Five of these, side by side, form the top of a training bench, 750 mm deep in all.
- Each spans 1440 mm between two cross rails 30 mm high, flush with them above and below.
- Each rail offers two M6 screws per plank, 50 mm either side of the plank's middle and 15 mm below the top. They reach 14.8 mm past the rail's face.
- Equipment is bolted on from above with hammer nuts for 6 mm slots, M3 to M5, at 25 mm pitch across the whole top, joints included. Teachers move it without drilling.
- A person may lean on the middle of one plank with 300 N. Another rail runs 5 mm beneath, and the plank may not touch it.
- Mains equipment stands on the top, so every plank must be earthed. Its end screws do this: a serrated washer under each head bites through the rail's anodising.
- Dry classroom; the whole bench must stay light enough for a few people to carry.
- 500 a year.

A hollow extrusion gives slots, stiffness and low weight at once, and a stock section needs no die. I saw it to 1440 and anodise it. Six slots lie at 25 pitch, the outer ones 12.5 from the edges, so the pitch runs on across the joint to the next plank.

The section is 150 x 30 with 1.7 mm walls. The closed underside and the slot lips lie far apart and do most of the bending work: about 120,000 mm⁴ by my sum. With 300 N at mid-span and free ends, it sags 300 x 1440³ / (48 x 70,000 x 120,000) = 2.2 mm, so it stays clear of the rail below.

The end screws need metal in a hollow section. Two webs therefore carry round ports, 50 either side of the middle. Their 5 mm bore is already the tapping size for M6, so the ends are only tapped, 26 deep. That is done after anodising, which insulates: the threads must be bare metal to earth the plank through its screws.

The part in build123d (millimetres):

```python
"""Plank, drawn standing on end: its length runs up from z = 0, its slotted top faces +y, and the origin lies 15 below that top, midway across."""

from functools import cache
from build123d import *

UP = (0, 0, 1)
DOWN = (0, 0, -1)
BELOW = (Align.CENTER, Align.CENTER, Align.MAX)
SIDES = (-1, 1)
TAP_DRILL = {3: 2.5, 4: 3.3, 5: 4.2, 6: 5, 8: 6.8}
PROFILE, BIG_SLOT, BIG_LIP, BIG_CHAMBER, BIG_CORE, BIG_VOID, BIG_VOID_AT = 30, 8.2, 2.2, 16.5, 12, 4.2, 11.6
SMALL, SLOT, LIP, CHAMBER, SMALL_CORE = 20, 6.2, 1.8, 11, 7.6
PLANK_W, SLOT_PITCH, PLANK_SLOT_DEPTH, PLANK_WALL, PLANK_PORT, PLANK_BOSS = 150, 25, 8, 1.7, 50, 5
LENGTH = 1500
LONG_L = LENGTH - 2 * PROFILE
END_THREAD = 26


def on(normal, points, x_dir=None):
    return [Location(Plane(point, x_dir=x_dir, z_dir=normal)) for point in points]


def level(points, z):
    return [(x, y, z) for x, y in points]


def square(side):
    return [(x * side / 2, y * side / 2) for x in SIDES for y in SIDES]


def hole(normal, points, d, depth, lead_in=0):
    with Locations(*on(normal, points)):
        Cylinder(d / 2, depth, align=BELOW, mode=Mode.SUBTRACT)
        if lead_in:
            Cone(d / 2, d / 2 + lead_in, lead_in, align=BELOW, mode=Mode.SUBTRACT)


def t_slot(size, opening, lip, chamber, core):
    """One slot in the face at y = size / 2, from right to left."""
    face, web = size / 2, 1.9
    right = [(opening / 2, face), (opening / 2, face - lip), (chamber / 2, face - lip), (chamber / 2, chamber / 2 + web * size / PROFILE), (core / 2 - web * size / PROFILE, core / 2)]
    if size == PROFILE:
        right[-1] = (opening / 2, core / 2)
    return right + [(-x, y) for x, y in right[::-1]]


def slotted_outline(size, cells, slot, corner=1):
    """A row of square cells along x with a slot in each free face, anticlockwise."""
    reach, half, points = (cells - 1) * size / 2, size / 2, []
    centres = [reach - k * size for k in range(cells)]
    for way in (1, -1):
        side = [(reach + y, -x) for x, y in slot] + [(reach + half, half - corner), (reach + half - corner, half)]
        side += [(centre + x, y) for centre in centres for x, y in slot] + [(-reach - half + corner, half), (-reach - half, half - corner)]
        points += [(way * x, way * y) for x, y in side]
    return points


def plank_outline():
    top, floor = PROFILE / 2, PROFILE / 2 - PLANK_SLOT_DEPTH
    right = [(SLOT / 2, top), (SLOT / 2, top - LIP), (CHAMBER / 2, top - LIP), (CHAMBER / 2, floor)]
    slot = right + [(-x, y) for x, y in right[::-1]]
    slots = [(PLANK_W / 2 - (k + 0.5) * SLOT_PITCH + x, y) for k in range(PLANK_W // SLOT_PITCH) for x, y in slot]
    return [(-PLANK_W / 2, -top), (PLANK_W / 2, -top), (PLANK_W / 2, top), *slots, (-PLANK_W / 2, top)]


def plank_voids():
    """Four cells under the slots, five channels between them and a narrow one along either edge; the screw ports stand in the two outer webs."""
    top, bottom, web = PROFILE / 2 - PLANK_SLOT_DEPTH - PLANK_WALL, PLANK_WALL - PROFILE / 2, PLANK_WALL / 2
    port = lambda side: [(PLANK_PORT + side * x, y) for x, y in ((web, bottom), (web, -PLANK_BOSS), (PLANK_BOSS, -PLANK_BOSS / 2), (PLANK_BOSS, top))]
    outer = port(1) + [(PLANK_W / 2 - PLANK_WALL, top), (PLANK_W / 2 - PLANK_WALL, bottom)]
    inner = port(-1) + [(web, top), (web, bottom)]
    gap = SLOT_PITCH / 2 - CHAMBER / 2 - PLANK_WALL
    channel = lambda x0, x1: [(x0, top + PLANK_WALL), (x1, top + PLANK_WALL), (x1, PROFILE / 2 - LIP), (x0, PROFILE / 2 - LIP)]
    edge = channel(PLANK_W / 2 - gap, PLANK_W / 2 - PLANK_WALL)
    return [[(side * x, y) for x, y in cell] for cell in (outer, inner, edge) for side in SIDES] + [channel(k * SLOT_PITCH - gap, k * SLOT_PITCH + gap) for k in range(-2, 3)]


SMALL_SLOT = t_slot(SMALL, SLOT, LIP, CHAMBER, SMALL_CORE)
WIDE_CORES = [(-SMALL / 2, 0), (SMALL / 2, 0)]
SECTIONS = {  # outline, voids, round ports as (x, y, d)
    "30 x 30": (slotted_outline(PROFILE, 1, t_slot(PROFILE, BIG_SLOT, BIG_LIP, BIG_CHAMBER, BIG_CORE)), [], [(0, 0, TAP_DRILL[8])] + [(x, y, BIG_VOID) for x, y in square(2 * BIG_VOID_AT)]),
    "20 x 20": (slotted_outline(SMALL, 1, SMALL_SLOT), [], [(0, 0, TAP_DRILL[5])]),
    "20 x 40": (slotted_outline(SMALL, 2, SMALL_SLOT), [[(5.5, -2), (5.5, 2), (2.8, 5.5), (2.8, 8.2), (-2.8, 8.2), (-2.8, 5.5), (-5.5, 2), (-5.5, -2), (-2.8, -5.5), (-2.8, -8.2), (2.8, -8.2), (2.8, -5.5)]], [(x, y, TAP_DRILL[5]) for x, y in WIDE_CORES]),
    "plank": (plank_outline(), plank_voids(), [(side * PLANK_PORT, 0, TAP_DRILL[6]) for side in SIDES])}


def extrusion(name, length):
    outline, voids, ports = SECTIONS[name]
    with BuildSketch() as section:
        Polygon(*outline, align=None)
        for void in voids:
            Polygon(*void, align=None, mode=Mode.SUBTRACT)
        for x, y, d in ports:
            with Locations((x, y)):
                Circle(d / 2, mode=Mode.SUBTRACT)
    extrude(section.sketch, length, dir=UP)


def tapped_ends(cores, m, length, bottom, top):
    if bottom:
        hole(DOWN, level(cores, 0), m, bottom)
    if top:
        hole(UP, level(cores, length), m, top)


@cache
def make_plank():
    with BuildPart() as plank:
        extrusion("plank", LONG_L)
        tapped_ends([(side * PLANK_PORT, 0) for side in SIDES], 6, LONG_L, END_THREAD, END_THREAD)
    return plank.part


result = make_plank()
```
